Steam and wash water must not get between a wok's flat rim and the heated shell it sits on. Design the seal.

The rim is 544 mm across outside. Below it lies a flat ring of the same outside diameter, on a shell of 514 mm. Six M4 screws on a 530 mm circle pull the two together. On each screw a metal spacer, 7 mm across and 2 mm high, sets the gap, so the seal carries no clamping load beyond what closes it to that gap.

The bowl reaches 300 °C lower down. At the rim I expect up to 180 °C, still to be measured. Food splashes reach the outer edge. The wok comes off for service, and the seal should survive that. 200 a year.

The gap is fixed at 2 mm, so the seal's thickness sets its pressure. I take 2.5 mm closed-cell silicone sponge sheet, which the spacers let close by 0.5 mm, a fifth of its thickness. That is enough to follow small waves in a spun rim without bulging out. At about 0.1 MPa on 24,700 mm² it asks 0.4 kN of each screw. Solid silicone can't shrink, only spread: even sliding freely it would take some 0.5 MPa, or 2 kN a screw, and gripped across its 15 mm width several times that, more than the 4 kN or so at which a stainless M4 screw yields. Silicone stands about 200 °C for long periods, which covers the expected 180 °C with little to spare, so the rim temperature must be measured.

It is one closed ring, 544 mm outside and 514 mm inside, the full width of the seat. Strips would waste less sheet, but every joint could leak. A laser cuts it, since 200 a year doesn't pay for a die of this size. The cut opens cells along the outer edge, where food splashes would lodge, so that edge is wiped with a thin skin of food-grade silicone sealant that stands 200 °C, and cures before the ring is fitted.

Six 7.2 mm holes pass the 7 mm spacers and keep them in place while the wok is lowered. The screws go in last, from above, so the ring is first lined up by eye with the threads below. The holes leave 4.4 mm of seal on the inner side and 3.4 mm on the outer.

CAD program (build123d, mm):

```python
"""Rim seal."""

import math
from build123d import *

RIM_R = 272
RIM_SEAL_T = 2.5
RIM_SCREW_R = 265
RIM_SCREWS = 6
SHELL_R = 257


def polar(r, angle, centre=(0, 0)):
    return centre[0] + r * math.cos(math.radians(angle)), centre[1] + r * math.sin(math.radians(angle))


def ring_of(count, r, start=0):
    return [polar(r, start + 360 * k / count) for k in range(count)]


def discs(d, *centres):
    with BuildSketch() as sketch:
        with Locations(*(centres or [(0, 0)])):
            Circle(d / 2)
    return sketch.sketch


def annulus(outer, inner):
    with BuildSketch() as sketch:
        Circle(outer / 2)
        Circle(inner / 2, mode=Mode.SUBTRACT)
    return sketch.sketch


def pad(axis, a, b, sketch, mode=Mode.ADD):
    low, high = sorted((a, b))
    plane = {"x": Plane.YZ.offset(low), "y": Plane.XZ.offset(-high), "z": Plane.XY.offset(low)}[axis]
    extrude(plane * sketch, high - low, dir=plane.z_dir, mode=mode)


def cut(axis, a, b, sketch):
    pad(axis, a, b, sketch, Mode.SUBTRACT)


def holes(axis, a, b, d, centres):
    cut(axis, a, b, discs(d, *centres))


with BuildPart() as part:
    pad("z", 0, RIM_SEAL_T, annulus(2 * RIM_R, 2 * SHELL_R))
    holes("z", 0, RIM_SEAL_T, 7.2, ring_of(RIM_SCREWS, RIM_SCREW_R))

result = part.part
```
